Design the block that ties a lead-screw nut to the carriage it moves. Take the screw's axis as datum.

- Above it is a steel guide bar, 80 mm wide. A groove 40.2 mm wide and 3 mm deep crosses its underside; the groove's floor is 48 mm from the axis. The bar is 27 mm thick there and may be tapped.
- The bronze nut has a body 36 mm in diameter and 40 mm long. Its 60 mm flange has four holes for M5 screws on a 48 mm circle, at 45° to the bar.

In use the screw pushes 5 kN either way. Someone forcing the handle against a stop can make that 10 kN. At assembly the block, already on the bar, must drop through a slot 80 mm wide. The place is dry but gritty. Quantity: 120 a year.

The screw pushes 48 mm below the bar, so the block must resist tipping as well as thrust. I mill it from S235 bar, 75 × 75 × 40 mm. The 75 mm width leaves 2.5 mm each side in the slot, and the 40 mm thickness fits the groove.

The groove's wall takes the thrust: 10 kN on 3 × 75 mm is 44 MPa. Two long M10 screws, 27 mm each side of the axis, run through the block into the bar. Tipping is 10 kN × 48 mm = 480 Nm. Over the 20 mm from screw to edge that is 24 kN, or 12 kN a screw, which a tightened M10 holds.

The 36 mm bore has a small lead-in for the nut. Between bore and screw holes 3.5 mm of steel remains. Four M5 threads, 15 mm deep, take the flange screws and pass beside the M10 holes.

The model, in build123d:

```python
"""Nut carrier. Built about the nut's axis; -x is toward the guide bar."""

from math import cos, radians, sin
from build123d import *

PLATE = 15
LEAD_IN = 0.5
CLEAR = {3: 3.4, 4: 4.5, 5: 5.5, 6: 6.6, 8: 9, 10: 11, 12: 13.5, 14: 15.5, 16: 18}
RAIL_H = 30
SLIDE_W0 = RAIL_H / 2
GUIDE_H = SLIDE_W0 + PLATE
CARRIER_U, CARRIER_T, CARRIER_W, CARRIER_H, CARRIER_SEAT, CARRIER_SCREW_V = 85, 40, 75, 75, 3, 27  # it passes through the slot
CARRIER_TOP = SLIDE_W0 - GUIDE_H + CARRIER_SEAT
SCREW_W = -60
NUT_D = 36
NUT_PCD = 48
ALONG = Rot(0, 90, 0)
TOP = (Align.CENTER, Align.CENTER, Align.MAX)


def polar(r, angle):
    return r * cos(radians(angle)), r * sin(radians(angle))


NUT_HOLES = [polar(NUT_PCD / 2, 45 + 90 * k) for k in range(4)]
CARRIER_SCREWS = [(CARRIER_U, side * CARRIER_SCREW_V) for side in (-1, 1)]
CARRIER_X0, NUT_TAP_DEPTH = SCREW_W - CARRIER_TOP, 15

with BuildPart() as carrier:
    with Locations((CARRIER_X0 + CARRIER_H / 2, 0, 0)):
        Box(CARRIER_H, CARRIER_W, CARRIER_T, align=TOP)
    CounterSinkHole(NUT_D / 2, NUT_D / 2 + LEAD_IN, counter_sink_angle=90)
    with Locations(*NUT_HOLES):
        Hole(5 / 2, NUT_TAP_DEPTH)
    with Locations(*[Pos(0, v, -CARRIER_T / 2) * ALONG for _, v in CARRIER_SCREWS]):
        Cylinder(CLEAR[10] / 2, 2 * CARRIER_H, mode=Mode.SUBTRACT)

result = carrier.part
```
